Each upper delimbing knife of a harvester head turns through 96 degrees on one upright pin. Depths are from the top plate's upper face. The top plate with its pad reaches down to 20 mm, and the bottom plate with its pad lies from 282 to 307 mm; both are bored 40 mm. Between them the knife's sleeve runs on two bronze bushes, 45 mm long, centred at 47 and 255 mm and greased through the sleeve. A branch can strike the blade with 36.5 kN along the pivot, 579 mm out, which loads the bushes with 102 kN each in opposite directions. A cylinder adds 55 kN across the sleeve at 172 mm. The pin goes in from above and must come out in the forest. 140 a year.

Bending beside the bushes settles the material. The branch puts 75 kN on each plate and the cylinder up to 31 kN more. Their sum acts 39.5 mm from the middle of a bush: 106 kN × 39.5 mm / 6,280 mm³ = 670 MPa, if both act in one direction. Tempered 42CrMo4 yields at 650 to 750 MPa, depending on the size at which it is hardened, so this rare case is at the limit and is to be tested; S355 would bend. The surface is induction-hardened and ground for the bushes, and plated against rust.

The shank is 0.06 mm under 40 mm, so it slides out without a press. A head of 54 mm diameter rests on the top plate. The pin ends 2.5 mm inside the bottom plate, where it has an M16 thread. A disc bolted on there seats on the plate even if the plates are a little thin, and draws the pin tight. As grease comes through the sleeve, the pin needs no drilling for it.

The part in CadQuery (millimetres):

```python
"""Upper knife pin."""

import cadquery as cq

PLATE_T = 15
PIN_PLAY = 0.06  # in a reamed H7 bore
PIN_SHORT = 2.5  # a pivot pin ends so far inside its last plate, so that its keeper seats whatever the plates' thickness
LEAD_IN = 1
MIDDLE_Z, TOP_Z = 890, 1182
HEAD_T = 8

diameter = 40
grip = TOP_Z + PLATE_T - MIDDLE_Z  # what the pin passes through
thread = 16

r, head, end = (diameter - PIN_PLAY) / 2, diameter / 2 + 7, PIN_SHORT - grip

part = (
    cq.Workplane("XZ")
    .polyline([(0, end), (r - LEAD_IN, end), (r, end + 3), (r, 0), (head, 0), (head, HEAD_T - 2), (head - 2, HEAD_T), (0, HEAD_T)])
    .close()
    .revolve(360, (0, 0), (0, 1))
)
part = part.cut(cq.Workplane("XY", origin=(0, 0, end)).circle(thread / 2).extrude(thread + 14))

result = part
```
